This beam is the backbone of a belt-driven linear axis and spans 519 mm between the flat faces of two pulley boxes. It belongs to the 45 x 45 mm profile series with 10 mm slots. Measured from each end, a box's fork covers the last 52 mm with cheeks 44.68 mm apart; at mid-height each cheek has a tongue 10.47 mm wide and 4 mm high, from 17.5 to 50 mm, and M6 screws at 13.5 and 38.5 mm into slot nuts 19 mm wide and 5.5 mm thick. Guide rod holders are screwed to both side slots in between. A toothed belt 15 mm wide and 3.6 mm thick returns inside the bottom slot, its back 7.2 mm above the underside. The beam carries 1,250 N at mid-span and 3,000 N of end pressure from the belt, indoors; 200 are needed a year.

A constant section with four slots calls for an extrusion, and 6063 fills the walls of 1.7 to 1.8 mm round the corner hollows. The slots are 20 mm wide inside, with lips 6 mm deep and a floor at 13 mm, so the belt runs 1.2 mm clear of the lips and 2.2 mm clear of the floor. The section's stiffness is about 127,000 mm⁴; over the 415 mm between the forks, 1,250 N bends it about 0.2 mm.

At 45 mm the section is too wide for the forks, so the sides are milled to 44.6 mm over the last 52.5 mm, which leaves 0.08 mm of play. There the side slots are opened to 10.5 mm, 0.03 mm wider than the tongues. These grooves run 55 mm in: their 4 mm end corners then start at 51 mm, just past the tongue. A 1 mm flare at the mouth leads the tongue in.

The model, in CadQuery:

```python
"""Short beam. Its length runs along Z, with the origin at its middle; Y is up, so the belt's slot faces -Y."""

import cadquery as cq

SHORT_CENTRES = 595
BEAM = 45
BEAM_CORNER = 3
SLOT_MOUTH, SLOT_STEP_W, SLOT_STEP = 10, 13, 1
SLOT_LIP, SLOT_DEPTH, SLOT_INSIDE, SLOT_FLOOR = 6, 13, 20, 15.6
BEAM_CORE, BEAM_WALL, BEAM_VOID = 14, 1.8, 9
BEAM_END_W = 44.6  # milled where the forks grip it
GROOVE_W, GROOVE_L, GROOVE_CORNER, GROOVE_FLARE = 10.5, 55, 4, 1  # side slots milled H8 for the forks' tongues
ROD_END_PLAY = 1
BOX_L = 76
FORK_L = 52
BEAM_END_L = FORK_L + ROD_END_PLAY / 2


def beam_length(centres):
    return centres - BOX_L


def both_sides(half):
    """An outline that is symmetric about x = 0, from its right half."""
    return [*half, *[(-x, y) for x, y in reversed(half)]]


def beam(length):
    face, floor = BEAM / 2, BEAM / 2 - SLOT_DEPTH
    lip, inner = face - SLOT_LIP, face - BEAM_WALL
    base = cq.Workplane("XY", origin=(0, 0, -length / 2))
    slot = base.polyline(both_sides([
        (SLOT_FLOOR / 2, floor), (SLOT_INSIDE / 2, floor + (SLOT_INSIDE - SLOT_FLOOR) / 2), (SLOT_INSIDE / 2, lip),
        (SLOT_MOUTH / 2, lip), (SLOT_MOUTH / 2, face - SLOT_STEP), (SLOT_STEP_W / 2, face - SLOT_STEP),
        (SLOT_STEP_W / 2, face)])).close().extrude(length)
    near, corner, under = SLOT_STEP_W / 2 + BEAM_WALL, inner - BEAM_VOID, lip + BEAM_WALL
    void = (
        base.polyline([(inner, inner), (near, inner), (near, under), (corner, under), (corner, corner),
                       (under, corner), (under, near), (inner, near)])
        .close().extrude(length)
        .edges("|Z").fillet(SLOT_STEP)
    )
    body = (
        cq.Workplane("XY").box(BEAM, BEAM, length)
        .edges("|Z").fillet(BEAM_CORNER)
        .faces(">Z").workplane().hole(BEAM_CORE)
    )
    for angle in (0, 90, 180, 270):
        for tool in (slot, void):
            body = body.cut(tool.rotate((0, 0, 0), (0, 0, 1), angle))
    return body


length = beam_length(SHORT_CENTRES)

end, wall = length / 2, GROOVE_W / 2
grooves = (
    cq.Workplane("YZ", origin=(BEAM / 2 - SLOT_LIP, 0, 0))
    .polyline(both_sides([(wall, end - GROOVE_L), (wall, end - GROOVE_FLARE), (wall + GROOVE_FLARE, end)]))
    .close().extrude(SLOT_LIP)
    .edges("|X").edges("<Z").fillet(GROOVE_CORNER)
    .mirror("XY", union=True)
    .mirror("YZ", union=True)
)
flats = (
    cq.Workplane("XZ")
    .rarray(BEAM, length - BEAM_END_L, 2, 2)
    .rect(BEAM - BEAM_END_W, BEAM_END_L)
    .extrude(BEAM / 2, both=True)
)

result = (
    beam(length)
    .cut(flats)  # flats for the forks
    .cut(grooves)  # for the forks' tongues
)
```
